On the right flank of an indoor balancing robot, a motor-driver board has to lean outward so that its face looks 30° above the horizontal. Taking the middle of the axle as datum (x right, y rear, z up, mm), the board's underside is centred on its holes at (74.5, 11.5, 97.5), with four M3 holes 34 apart down the slope and 39.5 apart along y; the frame's face is at x = 45.5, with M3 threads at y = 11.5, z = 55.5 and 120, and a row of chokes fills the space below z = 65 outboard of x = 65. A hand may push 20 N on terminals 27.9 mm ahead of the front holes, three 1.8 mm leads must pass behind the board, and 20 brackets are wanted a year.

Four posts run square from the board's holes back to the frame, so each screw pulls along its post. In PETG filament, with the base on the bed, the posts lean only 30° from vertical and print without support.

The posts are 8.8 mm thick and taper to 7.2 mm over the last 6 mm, which still leaves 1.6 mm round a 4 mm insert. The hand push makes 20 × 27.9 = 558 N·mm, which the rear pair holds with 558 / 39.5 = 14 N.

Two cheeks, 7 mm wide, tie each upper post to the one below it. The leads pass ahead of the front cheek, where they can be tied to its lower post.

The base is 6.6 mm thick, with a 32 × 31 mm window. Its two fixing holes are in 10 mm wide tabs above and below, with the heads seated 4 mm off the frame, so an M3 × 8 has 4 mm of thread. The bracket goes on before the chokes, which cover the lower screw.

The model, in CadQuery:

```python
"""Right driver bracket."""

from math import cos, radians, sin
import cadquery as cq

M3_CLEAR = 3.4
M3_SINK = 6.2
M3_INSERT = 4
INSERT_HOLE = 6.5
HALF_WIDTH = 40
SIDE_THICK = 5.5
SIDE_X = HALF_WIDTH + SIDE_THICK
SIDE_WINDOW, SIDE_WINDOW_Z = (32, 31), 82
DRIVER_CENTRE, DRIVER_LEAN, DRIVER_HOLES = (74.5, 11.5, 97.5), 30, (34, 39.5)
BRACKET_THICK, BRACKET_BAR, BRACKET_RIB, BRACKET_HEIGHT, BRACKET_TAB, BRACKET_SCREW_Z, BRACKET_SEAT = 7, 7, 7.7, 50, 10, (120, 55.5), 4
POST_D, POST_TIP_D, POST_TIP = 8.8, 7.2, 6
SIDES = (1, -1)


def front(y):
    """A plane across the robot that looks forward; its axes are x and z."""
    return cq.Workplane("XZ", origin=(0, y, 0))


def side(x):
    """A plane across the axle that looks to the right; its axes are y and z."""
    return cq.Workplane("YZ", origin=(x, 0, 0))


def grid(pitch):
    return [(i * pitch[0] / 2, j * pitch[1] / 2) for j in SIDES for i in SIDES]


def near(body, direction, *points):
    """Of a body's edges in one direction, the one nearest to each point."""
    edges = body.edges(direction).vals()
    return body.newObject([min(edges, key=lambda e: (e.Center() - cq.Vector(*p)).Length) for p in points])


DRIVER_PLANE = cq.Plane(
    origin=DRIVER_CENTRE,
    xDir=(sin(radians(DRIVER_LEAN)), 0, -cos(radians(DRIVER_LEAN))),
    normal=(cos(radians(DRIVER_LEAN)), 0, sin(radians(DRIVER_LEAN))),
)
BRACKET_HOLES = [(DRIVER_CENTRE[1], z) for z in BRACKET_SCREW_Z]

y, (across, along), lean = DRIVER_CENTRE[1], DRIVER_HOLES, radians(DRIVER_LEAN)
post, rib = across / 2, across / 2 - BRACKET_RIB


def spot(u, depth=None, x=None):
    """Seen from the front: u down the board from its middle, and so deep under it, or as far as x."""
    top = DRIVER_PLANE.toWorldCoords((u, 0, 0))
    depth = depth or (top.x - x) / cos(lean)
    return top.x - depth * cos(lean), top.z - depth * sin(lean)


# Two crossbars, each with a tab
bar_thick = BRACKET_THICK - 0.4
tabs = (
    side(SIDE_X)
    .center(y, sum(BRACKET_SCREW_Z) / 2)
    .slot2D(BRACKET_SCREW_Z[0] - BRACKET_SCREW_Z[1] + BRACKET_TAB, BRACKET_TAB, 90)
    .extrude(bar_thick)
)
window = (
    side(SIDE_X)
    .center(y, SIDE_WINDOW_Z)
    .rect(*SIDE_WINDOW)
    .extrude(bar_thick)
    .edges("|X")
    .fillet(4)
)
bracket = (
    side(SIDE_X)
    .center(y, SIDE_WINDOW_Z + 1)
    .rect(along + 2, BRACKET_HEIGHT)
    .extrude(bar_thick)
    .edges("|X")
    .fillet(7)
    .union(tabs)
)
corners = [(SIDE_X + bar_thick / 2, y + dy, SIDE_WINDOW_Z + 1 + dz) for dy, dz in grid((BRACKET_TAB, BRACKET_HEIGHT))]
bracket = near(bracket, "|X", *corners).fillet(2)
bracket = bracket.cut(window).faces(">X").edges().fillet(1.2)

# Two cheeks, each a bar with the ribs of two posts
upper, lower = (
    [
        spot(s * post, x=SIDE_X),
        spot(s * post, POST_TIP),
        spot(s * (post - 4), POST_TIP),
        spot(s * rib, POST_TIP + 4.5),
        spot(s * rib, x=SIDE_X + BRACKET_THICK),
    ]
    for s in (-1, 1)
)
cheek = front(y + BRACKET_BAR / 2).polyline(lower + upper[::-1]).close().extrude(BRACKET_BAR)
for i, r in ((4, 4), (3, 3)):
    cheek = near(cheek, "|Y", *[(x, y, z) for x, z in (upper[i], lower[i])]).fillet(r)
cheek = (
    cheek.faces("|Y")
    .edges()
    .filter(lambda e: e.Center().x > SIDE_X + 1 and abs(DRIVER_PLANE.toLocalCoords(e.Center()).x) < post - 3)
    .fillet(1.8)
)
for s in SIDES:
    bracket = bracket.union(cheek.translate((0, s * along / 2, 0)))

# Four leaning posts
pillar = (
    cq.Workplane("XZ")
    .polyline([
        (0, 0),
        (POST_TIP_D / 2, 0),
        (POST_D / 2, -POST_TIP),
        (POST_D / 2, -POST_TIP - 60),
        (0, -POST_TIP - 60),
    ])
    .close()
    .revolve(360, (0, 0, 0), (0, 1, 0))
    .val()
)
inserts = cq.Workplane(DRIVER_PLANE).pushPoints(grid(DRIVER_HOLES))
posts = inserts.eachpoint(lambda loc: pillar.moved(loc), True)
bracket = bracket.union(posts).cut(side(SIDE_X).rect(300, 300).extrude(-100))

# An M3 clearance hole under each head's seat, and the head's counterbore above it
seats = side(SIDE_X + BRACKET_SEAT).pushPoints(BRACKET_HOLES)
bracket = (
    bracket.cut(seats.circle(M3_CLEAR / 2).extrude(-BRACKET_SEAT))
    .cut(side(SIDE_X + BRACKET_SEAT).pushPoints(BRACKET_HOLES).circle(M3_SINK / 2).extrude(20))
    .cut(cq.Workplane(DRIVER_PLANE).pushPoints(grid(DRIVER_HOLES)).circle(M3_INSERT / 2).extrude(-INSERT_HOLE))
)

result = bracket
```
